Rain and body fluids must stay out of the gap round the moving sleeve under a chest compression machine's head. Depths are from the underside of its floor. A ring, 80 mm in diameter and 8 mm thick, is bolted there; its top 2.5 mm are necked to 75 mm. Its screw heads reach 36.8 mm from the axis, down to 12 mm. A fixed tube of 49 mm ends at 40 mm. Out of it slides the 40 mm sleeve, by up to 98 mm in all, and at worst by 53 mm 102 times a minute; drawn in, it ends at 42 mm, followed by a rubber ring of 39.5 mm. A wide cup then comes up to 45 mm. It pulls off by hand, from a foot with a 56 mm flange that stays on. With the sleeve right out, on its rubber stop, two slots through its wall, 6.3 mm wide, reach down to 43.65 mm. The seal should follow the sleeve's small sideways play and come off by hand for cleaning with disinfectant; 3,000 a year.

A cover that is fixed above and wipes the sleeve below needs no long folds, because the sleeve slides through it. It is pressed in EPDM, which stands water and disinfectant, and is blown off its core.

The upper lip is 2.5 mm high and fills the ring's neck. It is moulded 3% under size, at 72.8 mm, and stretches 10% to pass over the 80 mm ring, which a hand can manage. The lower lip has a bore of 38.8 mm, 3% under the sleeve, and is 4 mm high. For cleaning, the cup comes off first, and this lip then stretches 44% to pass the foot's 56 mm flange, which EPDM stands.

Between them the wall runs in shallow folds, whose flanks are 1.4 to 2.1 mm thick. They let the lower lip float with the sleeve, and they stay outside the screw heads: the inner line is 38.5 mm from the axis at the first valley.

It ends at 45 mm, where the raised cup just touches it, and the folds give way. With the sleeve drawn right in, only the lip's top 1 mm still lies on it and the rest on the rubber ring. That is a weak moment of the seal, but the weakest comes with the sleeve right out: its slots then end 1.35 mm above the lip's lower edge. A lip that ended at 44 mm, clear of the cup, would leave only 0.35 mm there, and the rubber stop can give by more than that, which would let fluid in through the slots. To use up 1.35 mm, the stop's 2.5 mm cord would have to be squashed by more than half. Spray tests should include both ends of the sleeve's travel.

CAD program (build123d, mm):

```python
"""Bellows. Its upper lip lies in the base ring's groove; the lower one wipes the sleeve.

z points up, and the underside of the head's floor is at z = 378: a depth of 45 is z = 333.
"""

import math
from build123d import *

FLOOR_Z = 378
SLEEVE_D = 40
BASE_D = 80
BASE_NECK = 75
BASE_GROOVE = 2.5
BELLOWS_LINE = [(45, 373), (41, 368), (44, 363.5), (38, 359.5), (42.5, 355.5), (36.5, 351.5), (41, 347.5), (35, 343.5), (39, 339.5)]  # radius, height
BELLOWS_WALL, BELLOWS_LIP = 1.8, (333, 337)  # the lip reaches under the sleeve's slots, which come down to 334.35
STRETCH = 0.97  # a rubber lip is made this much of what it grips

neck, lip, bore = STRETCH * BASE_NECK / 2, FLOOR_Z - BASE_GROOVE, STRETCH * SLEEVE_D / 2
outer, inner = BELLOWS_LINE, [(r - 1.4 * BELLOWS_WALL, z) for r, z in BELLOWS_LINE]
heel, (low, high) = outer[-1][0] - 5, BELLOWS_LIP
with BuildPart() as bellows:
    with BuildSketch(Plane.XZ) as profile:
        Polygon((neck, lip), (neck, FLOOR_Z), (BASE_D / 2 + 2.5, FLOOR_Z), *outer, (heel, low), (bore, low), (bore, high), (bore + 1.5, high), (bore + 3, low + BELLOWS_WALL), (heel - 1, low + BELLOWS_WALL), *inner[::-1], (BASE_D / 2 + 0.5, lip), align=None)
        fillet([v for v in profile.vertices() if any(math.dist((v.X, v.Y), p) < 0.01 for p in outer + inner)], 1.5)
    revolve(axis=Axis.Z)

result = bellows.part
```
